- Carries a track's driving wheel and takes torque from a coupling on the robot's side.
- Datum: middle of the track, plus is outward, mm.
- Two bearings, 8 x 16 x 5, fill 10 to 15 on both sides. Their housings sit on separate plates, so their spacing varies slightly.
- The wheel's hub has a 10 bore from -9 to 9, with an M4 set screw at 5.5.
- The coupling has an 8 bore from -30 to -23, with an M4 set screw at -26.5.
- The outer plate's outside face is at 19; nothing may stand beyond it.
- Torque: 3.8 N·m when the motor stalls.
- Dry, dusty air; wiped down after use.
- Make 20 a year.

303 stainless turns well and needs no coating on its bearing seats. The shaft is 48.5 mm long, from -30 to 18.5 when it sits midway in its end play. It can slide 0.2 mm outward, so an end flush with the outer plate would then stand 0.2 mm beyond it. Ending 0.5 mm short keeps it at least 0.3 mm inside the face.

The body is 9.98 mm across and the ends 7.98 mm, which slide into hub, coupling and bearings. Shoulders at ±9.8 mm stop 0.2 mm short of each bearing. That 0.4 mm of total play keeps a small error in the plates' spacing from squeezing the balls.

Two flats, each 1 mm deep, take the set screws: 6 mm long under the hub and 5 mm long under the coupling. A screw's burr then stays below the round surface, and the parts still slide off.

The weakest section is at the coupling's flat. Counting only the 7 mm circle left there, 3.8 N·m gives 16T/πd³ = 56 MPa in shear, which 303 carries easily.

The part in CadQuery (millimetres):

```python
"""Drive shaft."""

import cadquery as cq

LEAD_IN = 0.3
TRACK_Y, TRACK_GAP = 127, 34  # middle of the track, room between its plates
PLATE_T = 2
PLATE_OUT = TRACK_GAP / 2 + PLATE_T
HUB_SET_Z = -5.5
DRIVE_BEARING = (8, 16, 5)  # 688
SLIP = 0.02  # a journal under its bore
HOUSING_T = 7
SHAFT_BODY_D, SHAFT_FLAT, SHAFT_END_PLAY = 10, 1, 0.4
SHAFT_SINK = 0.5  # from the outer plate's face to the shaft's end, which its end play must not bring out
DRIVE_HORN_Y = 79  # face of a track servo's horn
COUPLING_BODY, COUPLING_SET_Z = 7, 3.5  # Oldham coupling: it takes up 1 mm between the axes of servo and shaft
DOG_PLAY = 0.2
DISC_T = 10.6
COUPLING_L = 2 * COUPLING_BODY + DISC_T + 2 * DOG_PLAY
SHAFT_IN = TRACK_Y - DRIVE_HORN_Y - COUPLING_L + COUPLING_BODY  # the shaft's inner end, from the middle of the track

SHAFT_SHOULDER = TRACK_GAP / 2 - HOUSING_T - SHAFT_END_PLAY / 2
# (height, middle, length) of each flat
SHAFT_FLATS = [
    (SHAFT_BODY_D / 2 - SHAFT_FLAT, -HUB_SET_Z, 6),
    (DRIVE_BEARING[0] / 2 - SHAFT_FLAT, DRIVE_HORN_Y + COUPLING_L - COUPLING_SET_Z - TRACK_Y, 5),
]

body = cq.Workplane("XY").circle((SHAFT_BODY_D - SLIP) / 2).extrude(SHAFT_SHOULDER, both=True)

shaft = (
    cq.Workplane("XY", origin=(0, 0, -SHAFT_IN))
    .circle((DRIVE_BEARING[0] - SLIP) / 2)
    .extrude(SHAFT_IN + PLATE_OUT - SHAFT_SINK)
    .faces("<Z or >Z")
    .edges()
    .chamfer(LEAD_IN)
    .union(body)
)

for height, middle, length in SHAFT_FLATS:  # for the set screws of hub and coupling
    shaft = shaft.cut(
        cq.Workplane("XY", origin=(height, 0, middle))
        .box(SHAFT_BODY_D - height, SHAFT_BODY_D, length, centered=(False, True, True))
    )

result = shaft
```
